Two parallel rods guide the sliding bed of a 3D printer, and this is one of them. It spans 490 mm between two plates. The rear plate has a 12 mm seat, 3 mm deep, with a hole for an M6 x 16 screw that reaches 10.5 mm past the seat's floor. The front plate has a 12 mm seat, 7.5 mm deep, with an M4 set screw from below, 4 mm from the plate's inner face. Two bronze bushings with 12 mm bores, 20 mm long and 198 mm apart, slide on the rod at 40 mm/s and bring 13 N together. Sag with the bed at the middle of the span should stay near 0.1 mm. The slides are oiled, unsealed and indoors. A year's printers take 100 rods.

With 6.5 N on each bushing, 146 mm from the ends, a 12 mm steel rod sags about 0.1 mm under the bushings. A 10 mm rod would sag twice as much, so I fill the 12 mm seats. Hardened shafting resists wear from the bronze and comes straight and round. It is cut to length, faced, and ground to 11.97 mm, which gives 0.03 mm of play in the bushings.

The length is 500 mm: 490 between the plates, 3 in the rear seat and 7 in the front one. That leaves 0.5 mm free in front, so the rod always seats at the rear. There an M6 thread, 15 mm deep, lets the screw draw it against the seat's floor. The front end needs no thread, as the set screw bears on its side. Chamfers of 0.5 mm lead it into seats and bushings.

CAD program (OpenSCAD, mm):

```openscad
// Bed rod.

$fn = 96;

PITCH = 1.0;  // M6
CORE = 5.0;   // M6
LEAD_IN = 0.5;
ROD_D = 12;
ROD_PLAY = 0.03;
ROD_THREAD = 15;
BED_ROD_L = 500;

eps = 0.01;

length = BED_ROD_L;
play = ROD_PLAY;

module drilled(d, depth) {
    translate([0, 0, -depth])
        cylinder(d = d, h = depth + eps);
}

function core_depth(depth) = depth + 3 * PITCH;

// A blind thread in a hole drilled three pitches deeper.
module tapped(size, depth) {
    drilled(size, depth);
    drilled(CORE, core_depth(depth));
}

module rod(r, h, c) {
    rotate_extrude()
        polygon([
            [0, 0],
            [r - c, 0],
            [r, c],
            [r, h - c],
            [r - c, h],
            [0, h]
        ]);
}

difference() {
    rod((ROD_D - play) / 2, length, LEAD_IN);
    translate([0, 0, length])
        tapped(6, ROD_THREAD);
}
```
